Frame of a micro servo, between bottom cover and gear cover; 200,000 a year. Origin: middle of the servo's underside; x toward the motor, z up, mm.
- Bottom cover: joint z=1.7, outline 26×11.5, lips inside at y=±4.6.
- Gear cover: joint z=6.7, inside 23.8×9.3, corners cut 2.6; locating grooves 1.14×10.24 at x=1.9, 5.7.
- Screws: 1 mm, at (±11.4, ±4.15).
- Motor: x=6.7, 10 across, flats 8, top z=9.5; nose 3.6, to 10.5.
- Potentiometer: x=-7.5, 7 wide, reaching x=-3.3, top z=6.95; 1.6-wide side clips catch at 8.15.
- Its 1.4 shaft: 25 N sideways.
- Pins: 1 mm, x=-2.3, from z=8.4; 0.8 mm, x=2.7, from 9.5.
- Gears on them: undersides z=10.4, 10.55; 8.3, 2.5 across. On the shaft: 11.25.
- Board: 9.1 wide, x=-11.7 to 1.5, top z=3; hold down.
- Lead: three 1.15 cores, z=1.63, gripped at -x.

Everything that turns takes its place from this part, so I want a plastic that does not swell with damp. Polycarbonate, injection moulded, suits 200,000 a year. All pockets open up or down, so the tool needs no slides.

Motor and potentiometer enter from below, into pockets 0.1 clear a side. Crush ribs take up that play. Pointed ribs also hold the two pins, so their seats need not be tight all round.

The gears sit low, so the deck over the motor has wells 0.15 clear round them. The wheel on the 1 mm pin passes 1.05 from the potentiometer shaft's axis. A 3.7 pedestal would foul it, so I cut the pedestal back to 0.4 from the axis. That opens the bore on one side above z=10.25; below that it is fully round.

Two uprights, 1.1 x 10.2, fill the cover's grooves to 0.02 a side. Ribs stop at the board's top face, and a bead in the lead's notch leaves 0.9 for the 1.15 cores.

The model, in build123d:

```python
"""Middle case."""

from collections import namedtuple
from math import cos, radians, sin
from build123d import *

FIT = 0.1
RUN = 0.04
TIGHT = 0.02
END_FLOAT, SLACK = 0.05, 0.15  # END_FLOAT at each face in a stack of gears, SLACK over a part that is shut in or latched
CRUSH_R, BITE = 0.15, 0.05  # crush ribs take up the play of seats that must not shake; what they grip is also shut in
RIB_PLAY = 0.01  # the ribs round the motor's nose only guide, since polycarbonate cracks under lasting strain
ENTRY, FUNNEL_H = 0.3, 0.2  # lead-in of bores, pockets and guides; in short bearings it is only FUNNEL_H deep
CASE_L, CASE_W, CASE_R = 26, 11.5, 0.6
WALL, DRAFT, LEAD_IN = 1.05, 0.5, 0.2
SHUT_OFF = 3  # draft where steel shuts on steel
LOW_SEAM = 1.7
HIGH_SEAM = 6.7
ROOT_R = 0.25
COVER_IN_L, COVER_IN_W = 23.8, 9.3  # inside the gear cover at its rim
SKIRT_IN_L, SKIRT_IN_W = CASE_L - 2 * WALL, CASE_W - 2 * WALL
SCREW_X, SCREW_Y = 11.4, 4.15
GUSSET = 2.6  # along each wall, across the inside corners
LEDGE_Z, RIM_Z, DECK_Z, MOTOR_DECK_Z = HIGH_SEAM - WALL, 7.3, 8, 10.75
RIM_END_X, DECK_END_X = 9.45, 3.5
MOTOR_DECK_X0, MOTOR_DECK_X1, MOTOR_DECK_R = 0.3, 9.8, 1.5
GUIDES_X, GUIDE_T, GUIDE_SPAN = (1.9, 5.7), 1.1, 10.2  # uprights of the motor deck; they run in grooves of the gear cover and locate it
LIP_TOP = 2.05
RIB_T, RIB_Y = 1.1, 4.15
BOARD_RIBS_X = (-4, 0)
Screw = namedtuple("Screw", "d length pitch head_d head_h pilot clear")
CASE_SCREW = Screw(1, 10, 0.35, 1.8, 0.5, 0.85, 1.2)
Stage = namedtuple("Stage", "module pinion wheel centres heading shift pinion_d wheel_d")  # heading: from pinion to wheel; shift: the pinion's; d: over the tips
STAGES = [
    Stage(0.2, 9, 31, 4, 180, 0.4, 2.3, 6.5),
    Stage(0.2, 10, 40, 5, 180, 0.35, 2.5, 8.3),
    Stage(0.25, 11, 31, 5.2, 180, 0.1, 3.3, 8.05),
    Stage(0.35, 9, 21, 5.2, 0, 0.05, 3.9, 7.8),
    Stage(0.4, 8, 18, 5.2, 180, 0.15, 4.1, 7.8),
]
OUTPUT_X = -7.5
LONG_PIN_X = OUTPUT_X + STAGES[4].centres
SHORT_PIN_X = LONG_PIN_X + STAGES[1].centres
MOTOR_X = SHORT_PIN_X + STAGES[0].centres
LONG_PIN_D = 1
LONG_PIN_Z = 8.4
SHORT_PIN_D = 0.8
PIN_BOSS_D = 3.3
WHEEL_GAP = 0.15  # between wheels that overlap; the first two gears stand in wells of the motor deck
Gear = namedtuple("Gear", "stage z wheel_h pinion_h shaft_d")  # stage: the one that drives its wheel; z: its underside
POT_SHAFT_D = 1.4
GEAR_1 = Gear(0, 10.55, 0.65, 1.05, SHORT_PIN_D)
GEAR_2 = Gear(1, 10.4, 0.7, 1.3, LONG_PIN_D)
GEAR_3 = Gear(2, GEAR_2.z + GEAR_2.wheel_h + WHEEL_GAP, 1.05, 2, POT_SHAFT_D)
PEDESTAL_D, PEDESTAL_RIB_Z, PEDESTAL_CUT = 3.7, 9.8, 0.4
MOTOR_D = 10
MOTOR_FLATS = 8
MOTOR_L = 8.8
NOSE_D = 3.6
TAIL_L = 0.5
MOTOR_Z, MOTOR_RIB_PITCH = WALL + SLACK - TAIL_L, 4
MOTOR_TOP = MOTOR_Z + MOTOR_L
POT_W, POT_NOSE, POT_H = 7, 4.2, 2.4
POT_Z = DECK_Z - WALL - POT_H
POT_RIBS_X = (1.7, 3.7)  # from its axis
CLIP_W = 1.6
CLIP_T = 0.45
CLIP_SLIT = 0.4
BOARD_T = 0.8
BOARD_Z = LIP_TOP + SLACK
WIRE_D, WIRE_PITCH = 1.15, 1.2
LEAD_Z, PINCH, BEAD_R = BOARD_Z - WIRE_D / 2, 0.25, 0.35
UP = (Align.CENTER, Align.CENTER, Align.MIN)
DOWN = (Align.CENTER, Align.CENTER, Align.MAX)
SCREWS_AT = [(i * SCREW_X, j * SCREW_Y) for i in (-1, 1) for j in (-1, 1)]


def ribbed_outline(d, bite, ribs, z, x=0):
    """A seat for the diameter d, centred by pointed ribs; their tips yield long before the polycarbonate round them would crack."""
    with BuildSketch(Plane.XY.offset(z).shift_origin((x, 0, z))) as outline:
        Circle((d + RUN) / 2)
        with PolarLocations(d / 2 - bite + CRUSH_R, ribs):
            RegularPolygon(CRUSH_R, 6, mode=Mode.SUBTRACT)
    return outline.sketch


def flatted_outline(d, flats, z, x=0):
    with BuildSketch(Plane.XY.offset(z)) as outline:
        with Locations((x, 0)):
            Circle(d / 2)
            Rectangle(2 * d, flats, mode=Mode.INTERSECT)
    return outline.sketch


def case_outline(z):
    with BuildSketch(Plane.XY.offset(z)) as outline:
        RectangleRounded(CASE_L, CASE_W, CASE_R)
    return outline.sketch


def inner_outline(length, width, z):
    """The inside of a case part, with a gusset across each corner for the screws."""
    with BuildSketch(Plane.XY.offset(z)) as outline:
        Rectangle(length, width)
        chamfer(outline.vertices(), GUSSET)
    return outline.sketch


def pot_outline(gap, z, x=0):
    with BuildSketch(Plane.XY.offset(z)) as outline:
        with Locations((x, 0)):
            Circle(POT_W / 2 + gap)
            Rectangle(POT_NOSE + gap, POT_W + 2 * gap, align=(Align.MIN, Align.CENTER))
    return outline.sketch


def funnel(bore_d, x, z, way, width=ENTRY):
    """The lead-in of a bore whose mouth lies at z and which runs up (way 1) or down (way -1) from there."""
    with BuildPart() as cone:
        with Locations(Plane((x, 0, z), z_dir=(0, 0, way))):
            Cone(bore_d / 2 + width, bore_d / 2, FUNNEL_H, align=UP)
    return cone.part


def guides(play, top):
    """The two uprights across the motor deck or, with play, their grooves in the gear cover."""
    with BuildPart() as uprights:
        with BuildSketch(Plane.XY.offset(HIGH_SEAM)):
            with Locations(*[(x, 0) for x in GUIDES_X]):
                Rectangle(GUIDE_T + play, GUIDE_SPAN + play)
        extrude(amount=top - HIGH_SEAM, taper=DRAFT)
        if not play:
            chamfer(uprights.edges().group_by(Axis.Z)[-1], ENTRY)
    return uprights.part


def lead_notch():
    """The way out for the three wires, cut across the lower seam; a bead in its roof squeezes them by a fifth, as strain relief."""
    with BuildPart() as notch:
        with BuildSketch(Plane.YZ.offset(-CASE_L / 2 - WALL)):
            with Locations((0, LEAD_Z)):
                RectangleRounded(3 * WIRE_PITCH, WIRE_D, LEAD_IN)
        extrude(amount=2.5 * WALL)
        with Locations((WALL / 2 - CASE_L / 2, 0, LEAD_Z + WIRE_D / 2 + BEAD_R - PINCH)):
            Cylinder(BEAD_R, CASE_W, rotation=(90, 0, 0), mode=Mode.SUBTRACT)
    return notch.part


def middle_case_body():
    """Low deck, rim, raised motor deck, guides and skirt, before they are hollowed. The rim's long sides and the guides fit the gear cover closely."""
    with BuildPart() as body:
        for top, end_x in ((DECK_Z, DECK_END_X), (RIM_Z, RIM_END_X)):
            with BuildPart() as step:
                extrude(inner_outline(COVER_IN_L - 2 * FIT, COVER_IN_W - RUN, HIGH_SEAM), top - HIGH_SEAM, taper=DRAFT)
                chamfer(step.edges().group_by(Axis.Z)[-1], ENTRY)
                split(bisect_by=Plane((end_x, 0, HIGH_SEAM), z_dir=(cos(radians(SHUT_OFF)), 0, sin(radians(SHUT_OFF)))), keep=Keep.BOTTOM)
        # Narrower than the motor's flats, which show on both sides
        with BuildSketch(Plane.XY.offset(RIM_Z)):
            with Locations(((MOTOR_DECK_X0 + MOTOR_DECK_X1) / 2, 0)):
                RectangleRounded(MOTOR_DECK_X1 - MOTOR_DECK_X0, MOTOR_FLATS - 2 * FIT, MOTOR_DECK_R)
        extrude(amount=MOTOR_DECK_Z - RIM_Z, taper=SHUT_OFF)
        add(guides(0, MOTOR_DECK_Z))
        extrude(case_outline(LOW_SEAM), HIGH_SEAM - LOW_SEAM, taper=DRAFT)
    return body.part


def middle_case_room():
    """The skirt's inside, with pockets for potentiometer and motor and a relief between them."""
    relief_x0, relief_x1 = OUTPUT_X + POT_NOSE + FIT + WALL, MOTOR_X - MOTOR_D / 2 - FIT - WALL
    with BuildPart() as room:
        extrude(inner_outline(SKIRT_IN_L, SKIRT_IN_W, LOW_SEAM), LEDGE_Z - LOW_SEAM, taper=DRAFT)
        fillet(room.edges().group_by(Axis.Z)[-1], ROOT_R)
        extrude(pot_outline(FIT, LEDGE_Z, OUTPUT_X), POT_Z + POT_H - LEDGE_Z, taper=DRAFT)
        extrude(flatted_outline(MOTOR_D + 2 * FIT, MOTOR_FLATS + 2 * FIT, LEDGE_Z, MOTOR_X), MOTOR_TOP - LEDGE_Z, taper=DRAFT)
        # Lead-ins of both pockets
        with BuildPart():
            flare = FIT + ENTRY + ROOT_R
            extrude(pot_outline(flare, LEDGE_Z - ROOT_R, OUTPUT_X), ROOT_R + ENTRY + FIT, taper=45)
            extrude(flatted_outline(MOTOR_D + 2 * flare, MOTOR_FLATS + 2 * flare, LEDGE_Z - ROOT_R, MOTOR_X), ROOT_R + ENTRY + FIT, taper=45)
            extrude(inner_outline(SKIRT_IN_L, SKIRT_IN_W, LOW_SEAM), HIGH_SEAM - LOW_SEAM, taper=DRAFT, mode=Mode.INTERSECT)
        with BuildSketch(Plane.XY.offset(LEDGE_Z)):
            with Locations(((relief_x0 + relief_x1) / 2, 0)):
                RectangleRounded(relief_x1 - relief_x0, POT_W, CASE_R)
        extrude(amount=DECK_Z - WALL - LEDGE_Z, taper=DRAFT)
    return room.part


seat_1, seat_2, seat_3 = (gear.z - END_FLOAT for gear in (GEAR_1, GEAR_2, GEAR_3))
well_z = GEAR_2.z - WHEEL_GAP
with BuildPart() as case:
    add(middle_case_body())
    # Wells for the second gear's wheel and the first gear's pinion
    for x, tip_d, floor in ((LONG_PIN_X, STAGES[1].wheel_d, well_z), (SHORT_PIN_X, STAGES[1].pinion_d, seat_1)):
        with Locations((x, 0, floor)):
            Cylinder(tip_d / 2 + WHEEL_GAP, MOTOR_DECK_Z - floor, align=UP, mode=Mode.SUBTRACT)
    # Pedestals for the long pin and the potentiometer shaft, tied by ribs
    with BuildSketch(Plane.XY.offset(DECK_Z)):
        with Locations((LONG_PIN_X, 0)):
            Circle(PIN_BOSS_D / 2)
    extrude(amount=seat_2 - DECK_Z, taper=DRAFT)
    with BuildSketch(Plane.XY.offset(DECK_Z)):
        with Locations((OUTPUT_X, 0)):
            Circle(PEDESTAL_D / 2)
    extrude(amount=seat_3 - DECK_Z, taper=DRAFT)
    with Locations((OUTPUT_X + PEDESTAL_CUT, 0, well_z)):  # the second gear's wheel passes here
        Box(PEDESTAL_D / 2, PEDESTAL_D, seat_3 - well_z, align=(Align.MIN, Align.CENTER, Align.MIN), mode=Mode.SUBTRACT)
    for x, length, turn in ((LONG_PIN_X, 2 * RIB_Y, 90), ((OUTPUT_X + SHORT_PIN_X) / 2, SHORT_PIN_X - OUTPUT_X, 0)):
        with BuildSketch(Plane.XY.offset(DECK_Z)):
            with Locations((x, 0)):
                SlotOverall(length, RIB_T, rotation=turn)
        extrude(amount=PEDESTAL_RIB_Z - DECK_Z, taper=DRAFT)
    add(middle_case_room(), mode=Mode.SUBTRACT)
    # Ribs that hold the board down
    with BuildSketch(Plane.XY.offset(BOARD_Z + BOARD_T)):
        with Locations(*[(x, side * (RIB_Y + WALL / 2)) for x in BOARD_RIBS_X for side in (-1, 1)]):
            Rectangle(RIB_T, WALL)
    extrude(amount=LEDGE_Z - BOARD_Z - BOARD_T, taper=-DRAFT)
    # Crush ribs that grip the potentiometer and the motor, each with a pointed start
    grips = [(OUTPUT_X + x, POT_W, POT_Z + POT_H) for x in POT_RIBS_X] + [(MOTOR_X + k * MOTOR_RIB_PITCH / 2, MOTOR_FLATS, RIM_Z) for k in (-1, 1)]
    for x, across, top in grips:
        with Locations((x, 0, LEDGE_Z + ENTRY + 2 * LEAD_IN)):
            with GridLocations(0, across + 2 * (CRUSH_R - BITE), 1, 2):
                Cylinder(CRUSH_R, top - LEDGE_Z - ENTRY - 2 * LEAD_IN, align=UP)
                Cone(BITE, CRUSH_R, 2 * LEAD_IN, align=DOWN)
    # Ribbed seats that grip both pins and centre the motor's nose; the short pin stands on the motor
    for x, d, mouth, floor, lead_in in ((SHORT_PIN_X, SHORT_PIN_D, seat_1, MOTOR_TOP, LEAD_IN), (LONG_PIN_X, LONG_PIN_D, seat_2, LONG_PIN_Z, ENTRY + FIT)):
        extrude(ribbed_outline(d, TIGHT / 2, 3, floor, x), mouth - floor, mode=Mode.SUBTRACT)
        add(funnel(d - FIT, x, mouth, -1, lead_in), mode=Mode.SUBTRACT)
    extrude(ribbed_outline(NOSE_D, -RIB_PLAY, 3, MOTOR_TOP, MOTOR_X), MOTOR_DECK_Z - MOTOR_TOP, mode=Mode.SUBTRACT)
    add(funnel(NOSE_D - FIT, MOTOR_X, MOTOR_TOP, 1), mode=Mode.SUBTRACT)
    # Bearing of the potentiometer's shaft, and windows for its clips
    with Locations(Plane((OUTPUT_X, 0, POT_Z + POT_H), z_dir=(0, 0, -1))):
        CounterSinkHole((POT_SHAFT_D + RUN) / 2, (POT_SHAFT_D + RUN) / 2 + ENTRY, seat_3 - POT_Z - POT_H, 90)
    window_w = CLIP_T + CLIP_SLIT + FIT
    with Locations((OUTPUT_X, 0, POT_Z + POT_H)):
        with GridLocations(0, POT_W + FIT - window_w, 1, 2):
            Box(CLIP_W + 2 * LEAD_IN, window_w, WALL, align=UP, mode=Mode.SUBTRACT)
    with Locations(*[(x, y, LOW_SEAM) for x, y in SCREWS_AT]):
        Cylinder(CASE_SCREW.clear / 2, HIGH_SEAM - LOW_SEAM, align=UP, mode=Mode.SUBTRACT)
    add(lead_notch(), mode=Mode.SUBTRACT)

result = case.part
```
